Ten stainless leaves, stacked on one pin in a folding hand gauge, must turn one at a time with a steady drag; this part lies under each leaf and on top of the last, eleven to a tool and 110,000 a year. The pin doesn't turn and is 3.4 mm in diameter with two flats 1.95 mm apart, the leaves have 3.5 mm round holes, and their edges come within 4.4 mm of the pin's axis. A spring presses the whole stack with 13 N; a moving leaf must not drag the next one round or scratch it, the drag should be 15 to 50 N mm, and all eleven pieces together may take up 2.5 mm of height, running dry.

To stop one leaf dragging the next, the ring itself must not turn, so its hole copies the pin's section: 3.7 mm in diameter with flats 2 mm apart. That leaves about 2° of free turn.

It is hard nickel silver, which runs dry against stainless without galling. At 0.2 mm thick, eleven take 2.2 mm of height and hold the leaves' faces apart.

The outside diameter of 8 mm stays 0.4 mm inside the leaves' edges and puts the rubbing at a mean radius of about 3 mm. With an assumed friction of 0.3 on both faces of a leaf, the drag is 2 × 0.3 × 13 × 3 = 23 N mm.

At this quantity a compound die pierces and blanks each ring from strip in one stroke. Tumbling then takes off the burr, which would otherwise score the leaves.

The part in CadQuery (millimetres):

```python
"""Washer. Keyed to the pin, which doesn't turn: past the key's 2 degrees of play, a turning leaf can't drag its neighbours."""

import cadquery as cq

KEY_D, KEY_W = 3.7, 2  # the hole's diameter, and the distance between its two flats
WASHER_D, WASHER_T = 8, 0.2  # each leaf lies between two


def keyed_hole(d):
    flats = cq.Workplane("XY").rect(2 * d, KEY_W).extrude(WASHER_T)
    return cq.Workplane("XY").circle(d / 2).extrude(WASHER_T).intersect(flats)


washer = (
    cq.Workplane("XY")
    .circle(WASHER_D / 2)
    .extrude(WASHER_T)
    .cut(keyed_hole(KEY_D))
)

result = washer
```
